Design the bearing for the overhung wheel of a walking distance meter.

Positions are x in mm, from the middle of the tyre, positive away from the housing.

- A steel axle, Ø6, turns in it at walking pace.
- The housing splits along the axle and closes round the bearing at two walls. The inner wall spans x −36.2 to −34 with a Ø9.2 seat. The outer wall spans x −25.2 to −22.5 with a Ø10.6 seat.
- The bearing must stay put lengthwise without further fasteners.
- The wheel's hub begins at x −7, and a retaining clip on the axle ends at x −36.3. Both turn, and may rub on the bearing's ends.
- The ground may load the tyre with 100 N at x 12.
- Grit and damp are normal, and nobody will oil it.
- 100,000 are needed a year.

The load lies outside both housing walls, so the bearing should reach out toward it. I make the bush 29 mm long, ending 0.2 mm from the hub. It bears over 3 mm at each end, with a shallow tapered recess between that holds grease. The recess is under 0.2 mm deep, so the bush can be pushed off the mould's pin.

With 100 N at x 12 the front land carries 100 × 46.7 / 26 = 180 N, or 10 MPa over 6 × 3 mm. Where the bush leaves the housing it bends under 180 × 13.8 N mm, about 25 MPa. Acetal takes both, and runs on steel with little grease.

A shoulder behind the inner wall and a 13.5 mm flange behind the outer one trap the bush as the housing closes, with 0.2 mm of play. The bore is 6.2 mm, so the axle stays free. The mould parts at the flange.

The part in CadQuery (millimetres):

```python
"""Bush, drawn along z, which is the brief's x. From the clip to the wheel's hub; both walls clamp it, between its shoulder and its flange. It bears at its ends, and holds grease between."""

from math import radians, tan
import cadquery as cq

HUB_BACK = -7
WALL = 2.2
RIGHT = -22.5
CROSS_T = 2.2
PLAY = 0.2
AXLE_D = 6
GEAR_X = -40.6
GEAR_W = 3.5
CLIP_T = 0.7
CLIP_X = GEAR_X + GEAR_W + PLAY / 2
BUSH_D, BUSH_TAIL_D, BUSH_FLANGE_D, BUSH_FLANGE_T, BUSH_LAND = 10.6, 9.2, 13.5, 1.2, 3
BUSH_X = (CLIP_X + CLIP_T + PLAY / 2, RIGHT - WALL - 0.5)  # inner faces of the two walls that clamp it


def rise(length, angle=0.5):
    """What a drafted face gains over its length."""
    return length * tan(radians(angle))


def turned(*points):
    """The solid of revolution of an outline in radius and z."""
    return cq.Workplane("XZ").polyline(points).close().revolve(360, (0, 0, 0), (0, 1, 0))


tail, shoulder, flange, nose = BUSH_X[0], BUSH_X[0] + CROSS_T + PLAY / 2, BUSH_X[1] - PLAY / 2, HUB_BACK - PLAY
hole, r, back = (AXLE_D + PLAY) / 2, BUSH_D / 2, flange - BUSH_FLANGE_T
land, bead = nose - BUSH_LAND, tail + 2 * BUSH_LAND

result = turned(
    (hole + 0.03, tail),
    (BUSH_TAIL_D / 2 - 0.03, tail),
    (BUSH_TAIL_D / 2, shoulder),
    (r, shoulder),
    (r + 0.1, back),
    (BUSH_FLANGE_D / 2, back),
    (BUSH_FLANGE_D / 2, flange),
    (r, flange),
    (r - 0.2, nose),
    (hole, nose),
    (hole, land),
    (hole + rise(land - bead), bead),
    (hole, tail + BUSH_LAND),
)
```
